- The outer fender on the right of a toy car's tail. It takes the knocks that would otherwise hit the drive wheel.
- Datum: the axis of the arm's mounting on the toy; X forward along the arm, Z up, Y outward from the toy's centre plane.
- It is carried by an arm that reaches from X 9.6 to -40 and out to Y 61.3, with its top at Z 5. Its outer edge runs, in X and Y, from 9.6, 43 through -3.3, 52.4, then -15.6, 54.2 and -22.8, 61.3 to -40, 61.3. In the top, at X -20.5, Y 50.6, is a recess 7.6 mm across, its floor at Z 4.2, with a pilot for a 2.3 mm screw.
- The drive wheel turns at X -51.5, Z -0.3: radius 22.7, between Y 38 and 53.
- The toy's side ends in a flat face at Y 41.5.
- Nothing may stand out beyond Y 75.
- Worst load: the toy, 575 g, falls 0.75 m onto it, 4.2 J.
- Dry use; 100,000 a year.

To guard the wheel the fender has to pass outside it. Its inner side there lies at Y 56.3, 3.3 mm clear of the wheel, and its outer side at 67.5, well inside the limit of 75. That makes it the widest part of the toy, so it is the first to touch in a side fall.

It is a shell of green ABS, open below, with 2 mm walls, 1.2 mm on the wheel's side, and large rounded corners, about 74 mm long. It sits over the arm like a lid, so the arm backs it up. The roof over the arm is 2.5 mm thick, thinning to 2.2 mm behind X -24, and rests 0.1 mm above it.

One screw from above is enough. A 7.4 mm post drops into the arm's recess and takes the side load off the screw. A rib inside stands about 0.4 mm from the arm's outer flank, and keeps the fender from turning about that screw in toward the wheel. The front wall, about 0.3 mm from the arm's edge, keeps it from turning out. All walls and ribs run up and down for a mould that opens straight. Above the roof, the rim's inner face leans out 1° toward the top, which thins the rim to 1.8 mm there. Leaning in 1°, as the outer face does, it would be an undercut of 0.06 mm over its height of 3.5 mm. The fall is to be tested.

The part in build123d (millimetres):

```python
"""Right paddle, the fender. It is drawn as the left one, with Y outward, and then mirrored: the finished part lies at negative Y."""

import math
from build123d import *

DRAFT = 1
PIN_DRAFT = 0.6
CLEAR_D = 2.6
WELL_D = 7.4
WELL_BORE = 5
WELL_FLOOR = 1.6
SHOULDER_RING = (10.8, 13, 41.5)
ARM_Z = (-7.5, 5)
ARM_WELL = (-20.5, 50.6, 4.2)
PADDLE_PLAN = [(20, 38), (-2.5, 55, 8), (-14.5, 56.6, 6), (-25.5, 67.5, 8), (-59, 67.5, 7), (-62.4, 60, 4), (-62.4, 30), (20, 30)]
PADDLE_SIDE = [(11.4, -8.8, 8), (11.4, 10.4, 8), (-3, 11.2, 10), (-25, 7.4, 20), (-62.8, 7.2, 7), (-62.8, -6.5, 6), (-25, -6.5, 20), (-3, -9, 10)]
PADDLE_OPEN = [(25, 25), (25, 44.6), (-26, 44.6), (-28, 56.3), (-70, 56.3), (-70, 25)]


def tan(degrees):
    return math.tan(math.radians(degrees))


UP = (0, 0, 1)
DOWN = (0, 0, -1)
AHEAD = (1, 0, 0)


def outline(corners, inset=0.0):
    """A sketch through corners (x, y) or (x, y, radius), moved in by inset."""
    points = [Vector(c[0], c[1]) for c in corners]
    way = math.copysign(1, sum(a.cross(b).Z for a, b in zip(points, points[1:] + points[:1])))
    rounds = []
    for k, corner in enumerate(corners):
        come, go = (points[k] - points[k - 1]).normalized(), (points[(k + 1) % len(points)] - points[k]).normalized()
        inward = Vector(-come.Y - go.Y, come.X + go.X) * (way / (1 + come.dot(go)))
        at, half = points[k] + inward * inset, come.get_angle(go) / 2
        radius = corner[2] - math.copysign(1, come.cross(go).Z * way) * inset if len(corner) > 2 else 0
        if radius > 0.15:
            crown = at + (go - come).normalized() * radius * (1 / math.cos(math.radians(half)) - 1)
            rounds.append((at - come * radius * tan(half), crown, at + go * radius * tan(half)))
        else:
            rounds.append((at,))
    edges = []
    for here, after in zip(rounds, rounds[1:] + rounds[:1]):
        edges += [Edge.make_three_point_arc(*here)] if len(here) == 3 else []
        edges += [Edge.make_line(here[-1], after[0])] if (after[0] - here[-1]).length > 1e-6 else []
    return Face(Wire(edges))


def oblong(x0, x1, y0, y1, radius=0):
    return [(x, y, radius) if radius else (x, y) for x, y in ((x0, y0), (x1, y0), (x1, y1), (x0, y1))]


def prism(sketch, start, end, lean=0, inset=0.0, level=None):
    """An extrusion along Z whose sides lean in toward its end. It has the sketch's size at level, or at its start."""
    face = sketch if isinstance(sketch, Face) else outline(sketch, inset)
    solid = Solid.extrude(face.translate((0, 0, start)), (0, 0, end - start))
    if lean:
        neutral = Plane((0, 0, start if level is None else level), z_dir=(0, 0, math.copysign(1, end - start)))
        solid = solid.draft([f for f in solid.faces() if abs(f.normal_at().Z) < 0.5], neutral, lean)
    return solid


def across(sketch, start=-80, end=80, lean=0, inset=0.0, level=None):
    """The same along Y, from a side view (x, z)."""
    return prism(sketch, -start, -end, lean, inset, None if level is None else -level).rotate(Axis.X, 90)


def turned(profile, at=(0, 0, 0), axis=UP, inset=0.0):
    """A revolve of corners (radius, height) about an axis through at."""
    solid = Solid.revolve(outline(profile, inset).rotate(Axis.X, 90), 360, Axis.Z)
    return solid.transform_shape(Plane(at, x_dir=AHEAD if axis[2] else DOWN, z_dir=axis).reverse_transform)


def rod(at, axis, d, length, lean=0):
    """A cylinder from at along axis, which leans in toward its far end."""
    return turned([(0, 0), (d / 2, 0), (d / 2 - length * tan(lean), length), (0, length)], at, axis)


def well_hole(at, axis, depth):
    """A screw's way through a post whose end lies at at: a clearance hole, then a wider bore for the head."""
    r, bore = CLEAR_D / 2, WELL_BORE / 2
    return turned([(0, 0), (r, 0), (r, WELL_FLOOR), (bore, WELL_FLOOR), (bore + depth * tan(PIN_DRAFT), depth), (0, depth)], at, axis)


def paddle_walls(inset=0.0):
    return prism(PADDLE_PLAN, -12, 12, DRAFT, inset, 0)


def paddle_openings():
    """Where the paddle has no roof, and its inner side."""
    top = ARM_Z[1] + 0.1
    inner = [prism(oblong(-70, x1, 20, y1), -12, 12, PIN_DRAFT, level=top) for x1, y1 in ((-40, 56.3), (30, SHOULDER_RING[2] + 0.3))]
    return [paddle_walls(2) & prism(PADDLE_OPEN, -12, 12, PIN_DRAFT, level=top), *inner]


def make_left_paddle():
    (x, y, z), top, tip = ARM_WELL, ARM_Z[1] + 0.1, PADDLE_PLAN[-2][0]
    with BuildPart() as part:
        add(paddle_walls() & across(PADDLE_SIDE))
        add(paddle_walls(2) & across([(30, -13), (30, top), (tip + 1, top, 5), (tip + 1, -13)]), mode=Mode.SUBTRACT)
        add(paddle_openings(), mode=Mode.SUBTRACT)
        add(prism(PADDLE_PLAN, top + 2.5, 13, -DRAFT, 2.1), mode=Mode.SUBTRACT)  # above the roof the rim leans out, to free the upper mould half
        for wall in (oblong(tip + 1.1, -21.4, 61.7, 62.9), oblong(tip + 1.1, -40.4, 56.5, 57.7), oblong(-45.1, -43.9, 62, 68)):
            add(prism(wall, top + 0.6, -6.5, PIN_DRAFT, level=0) & across(PADDLE_SIDE) & paddle_walls(1))
        add(rod(ARM_WELL, UP, WELL_D, top - z + 0.5, -PIN_DRAFT))
        add(well_hole(ARM_WELL, UP, 10), mode=Mode.SUBTRACT)
    return part.part


left = make_left_paddle()

with BuildPart() as part:
    add(left)
    mirror(about=Plane.XZ, mode=Mode.REPLACE)

result = part.part
```
